- Floor and side walls of a field robot's sealed electronics body. One a year; dust and showers.
- Datum: middle of the floor's top face; x across, y along, z up, mm.
- End plates at y ±184 and a lid at z 177 each carry 3 mm foam, to be squeezed to 2. The end plates follow this part's section.
- Slotted 20 mm rails for M5 nuts: on the floor at x ±60; along the walls, outer faces x ±332, centres z 51 and 167.
- A knock sends 7.8 kN along one floor rail. Each M5 grips 0.8 kN.
- Outside brackets: M5 at y ±150 and ±170, at both wall rails.
- Pivot housing through each wall: neck 55.7 at y 0, z 109; four M5 on a 68 circle, at 45°.
- Floor: M4 at (−198±40, ±55); M3 at (153±55, −69±40); M16 drain (0, 80).
- M4 studs, x; y: 102, 150, 170, 218; −148, 118. 256; −159, −101, 63, 119. 246; −85, −27, −11, 47. 170, 226; 65. ±39; −78. 97, 155; 58. 97, 205; 4. ±23; 0.

Floor and walls in one folded sheet leave no seams but the two ends and the top edges. I use 3 mm 5052-H32, which folds at a 4 mm inside radius, laser cut with all its holes and then painted.

The knock sets the floor screws. Eleven M5 along each floor rail grip 11 × 0.8 = 8.8 kN, more than the 7.8 kN that arrives. At 32 mm pitch they spread over 320 mm of the floor.

The sheet is 364 mm long, 2 mm short of each end plate, and its walls stop 2 mm below the lid. So its edges press the foam to the thickness asked for. Each lower corner is a 45° bevel, 32 mm each way, made by two 45° folds. Besides the bracket holes, each wall has M5 clearance holes at y ±120 that hold it to its rails.

The model, in build123d:

```python
"""Tub. The origin is the middle of the floor's underside, 3 mm below the brief's datum; FLOOR_Z and the other heights named _Z count from the ground."""

from collections import namedtuple
from math import cos, radians, sin, sqrt, tan
from build123d import *

CLEAR = {3: 3.4, 4: 4.5, 5: 5.5, 6: 6.6, 8: 9}  # ISO 273 medium
CELL = 20
WALL_HOLE = 16.2
BODY_W, BODY_L, FLOOR_Z, BODY_H, BILGE = 670, 384, 256, 180, 32
LID_Z = FLOOR_Z + BODY_H
BULKHEAD_T, TUB_T, TUB_R = 8, 3, 4  # thickness of the end plates, then this sheet's thickness and inside radius
INSIDE_L = BODY_L - 2 * BULKHEAD_T
GASKET_ROOM = 2
WALL_H = BODY_H - GASKET_ROOM  # the lid bears on the stringers, and the walls' edges press into its gasket
TUB_L = INSIDE_L - 2 * GASKET_ROOM
TUB_SETBACK = (TUB_R + TUB_T) * tan(radians(22.5))
TUB_RUN = (BODY_W / 2 - BILGE - TUB_SETBACK, (45, TUB_R), BILGE * sqrt(2) - 2 * TUB_SETBACK, (45, TUB_R), WALL_H - BILGE - TUB_SETBACK)
KEEL_X = 60
CHINE_Z = 310
GUNWALE_Z = LID_Z - CELL / 2
TUB_SCREW_Y = 120
KEEL_ROW, KEEL_PITCH = 11, 32  # a row of screws clamps each floor rail to the floor, which takes a knock's thrust from it
DRAIN_AT = (0, 80)
BATTERY_WAY = ((-198, 0), (146, 240))
HOUSING_HOLE = 56
Mount = namedtuple("Mount", "flange_d flange_t neck circle screw angles")
ROCKER_MOUNT = Mount(80, 8, 11, 68, 5, (45,))  # four M5
ROCKER_Z = 368
POST_Y = 160
BATTERY_AT = BATTERY_WAY[0]
TRAY_HOLES = [(x, y) for x in (-40, 40) for y in (-55, 55)]
STUD_D = 4
DRIVERS_AT = [(126, -148), (194, -148), (194, 118), (126, 118)]
DRIVER_HOLES = [(-24, 0), (24, 0)]
CONVERTERS_AT = [(256, -130), (246, -56), (246, 18)]
CONVERTER_HOLES = [(0, -29), (0, 29)]
CONTACTORS_AT = [(256, 91), (198, 65)]
CONTACTOR_HOLES = [(-28, 0), (28, 0)]
FUSE_AT = (126, 58)
FUSE_HOLES = [(-29, 0), (29, 0)]
BUS_AT = (151, 4)
BUS_HOLES = [(-54, 0), (54, 0)]
RELAY_AT = (0, -78)
RELAY_HOLES = [(-39, 0), (39, 0)]
IMU_HOLES = [(-23, 0), (23, 0)]
BOARD_AT = (153, -69)
BOARD_HOLES = [(x, y) for x in (-55, 55) for y in (-40, 40)]
FLOOR_UNITS = [*[("Servo driver", at, DRIVER_HOLES) for at in DRIVERS_AT],
               *[(f"Converter {volts} V", at, CONVERTER_HOLES) for volts, at in zip((24, 12, 5), CONVERTERS_AT)],
               *[("Contactor", at, CONTACTOR_HOLES) for at in CONTACTORS_AT], ("Safety relay", RELAY_AT, RELAY_HOLES),
               ("Main fuse", FUSE_AT, FUSE_HOLES), ("Distribution block", BUS_AT, BUS_HOLES), ("Inertial unit", (0, 0), IMU_HOLES)]
TURNED = {DRIVERS_AT[2]: 180, DRIVERS_AT[3]: 180, CONTACTORS_AT[0]: 90}  # so that their cables have room to bend
SIDES = (-1, 1)


def polar(r, angle, z=0):
    return Vector(r * cos(radians(angle)), r * sin(radians(angle)), z)


def circle_of(pcd, count, z=0, start=0):
    return [polar(pcd / 2, start + k * 360 / count, z) for k in range(count)]


def shifted(at, points):
    return [(at[0] + x, at[1] + y) for x, y in points]


def bent_section(t, run, both_ways=False):
    """Sheet of thickness t that leaves the origin along x: flats, and bends as (angle, inner radius)."""
    ends = []
    with BuildSketch() as section:
        with BuildLine():
            for lift in (0, t):
                at, heading = Vector(0, lift), 0
                for leg in run:
                    if isinstance(leg, tuple):
                        turn, r = leg
                        r = r + t - lift if turn > 0 else -r - lift
                        centre = at + polar(r, heading + 90)
                        to = centre + polar(r, heading + turn - 90)
                        ThreePointArc(at, centre + polar(r, heading + turn / 2 - 90), to)
                        heading += turn
                    else:
                        to = at + polar(leg, heading)
                        Line(at, to)
                    at = to
                ends.append(at)
            Line(*ends)
            Line((0, 0), (0, t))
        make_face()
        if both_ways:
            mirror(about=Plane.YZ)
    return section.sketch


def cores(cells):
    return [((k - (cells - 1) / 2) * CELL, 0) for k in range(cells)]


def housing_screws(mount, z=0):
    return [p for angle in mount.angles for side in SIDES for p in circle_of(mount.circle, 2, z, side * angle)]


def pivot_holes(mount, y):
    """(diameter, x, y) for a cartridge whose axis is at height y."""
    return [(HOUSING_HOLE, 0, y)] + [(CLEAR[mount.screw], p.X, y + p.Y) for p in housing_screws(mount)]


def facing(at):
    return Rot(0, 0, TURNED.get(at, 0))


def unit_screws(units):
    return [tuple((Pos(*at) * facing(at) * Pos(*p)).position)[:2] for _, at, fixing in units for p in fixing]


KEEL_SCREWS = [(side * KEEL_X, (k - (KEEL_ROW - 1) / 2) * KEEL_PITCH) for side in SIDES for k in range(KEEL_ROW)]
FLOOR_HOLES = ([(CLEAR[5], *p) for p in KEEL_SCREWS] + [(CLEAR[4], *p) for p in shifted(BATTERY_AT, TRAY_HOLES)]
               + [(STUD_D, *p) for p in unit_screws(FLOOR_UNITS)] + [(CLEAR[3], *p) for p in shifted(BOARD_AT, BOARD_HOLES)] + [(WALL_HOLE, *DRAIN_AT)])
OUTRIGGER_SCREW_Y = [POST_Y + y for y, _ in cores(2)]
WALL_HOLES = pivot_holes(ROCKER_MOUNT, ROCKER_Z - FLOOR_Z) + [(CLEAR[5], end * y, z - FLOOR_Z) for end in SIDES for y in (TUB_SCREW_Y, *OUTRIGGER_SCREW_Y) for z in (CHINE_Z, GUNWALE_Z)]


def hole_plan(rows):
    with BuildSketch() as plan:
        for d, x, y in rows:
            with Locations((x, y)):
                Circle(d / 2)
    return plan.sketch


with BuildPart() as tub:
    extrude(Plane.XZ * bent_section(TUB_T, TUB_RUN, True), TUB_L / 2, both=True)
    extrude(hole_plan(FLOOR_HOLES), TUB_T, mode=Mode.SUBTRACT)
    extrude(Plane.YZ * hole_plan(WALL_HOLES), BODY_W, both=True, mode=Mode.SUBTRACT)

result = tub.part
```
